Seven leads leave a motor's winding space through a 21 mm drilled hole in its aluminium wall, and vibration must not let the edge cut them. The wall is flat outside and curved inside, so it is 17 mm thick on the hole's centreline and 17.7 mm at the sides; the leads are three of 3.6 mm, two of 1.5 mm and two of 1.2 mm. An earth terminal starts 13 mm from the hole's centre on the outside, the wall reaches 120 °C, and the yearly need is 2,000.

At 120 °C NBR would harden, so the lining is FKM, and it must stay put without glue. It is moulded as a sleeve with a flange outside and a barb inside, and pushed in from above.

The sleeve fills the 21 mm hole with a 1.5 mm wall, which leaves an 18 mm bore. The leads take about 36 mm² of its 254 mm², so they thread through easily.

The neck is 18 mm long, just over the wall's thickest place, so the barb opens fully behind the curve. It is 22.4 mm across, 0.7 mm proud all round, with a 1 mm chamfer to start it in the hole. The 24 mm flange stays 1 mm clear of the earth terminal. Both mouths of the bore are rounded by 0.8 mm where the leads bend. The barb is low enough to strip out of a two-part mould.

The part in FreeCAD (millimetres):

```python
"""Lead grommet. Lines the housing's lead hole: a flange above the wall, a barb below it."""

import FreeCAD as App
import Part
from FreeCAD import Vector

LEAD_HOLE = 21
GROMMET_WALL, GROMMET_L, GROMMET_BARB = 1.5, 18, 0.7


def turned(rows):
    """An outline of (diameter, z) points revolved about z."""
    points = [Vector(d / 2, 0, z) for d, z in rows]
    section = Part.Face(Part.makePolygon(points + [points[0]]))
    return section.revolve(Vector(0, 0, 0), Vector(0, 0, 1), 360)


bore, barb, tip = LEAD_HOLE - 2 * GROMMET_WALL, LEAD_HOLE + 2 * GROMMET_BARB, -GROMMET_L - GROMMET_WALL
flange = LEAD_HOLE + 2 * GROMMET_WALL
chamfer = 1
grommet = turned([
    (bore, GROMMET_WALL),
    (flange, GROMMET_WALL),
    (flange, 0),
    (LEAD_HOLE, 0),
    (LEAD_HOLE, -GROMMET_L),
    (barb, -GROMMET_L),
    (barb, tip + chamfer),
    (barb - 2 * chamfer, tip),
    (bore, tip),
])
bore_rims = [e for e in grommet.Edges
             if isinstance(e.Curve, Part.Circle) and abs(e.Curve.Radius - bore / 2) < 1e-6]
grommet = grommet.makeFillet(0.8, bore_rims)

result = grommet
Part.show(result)
```
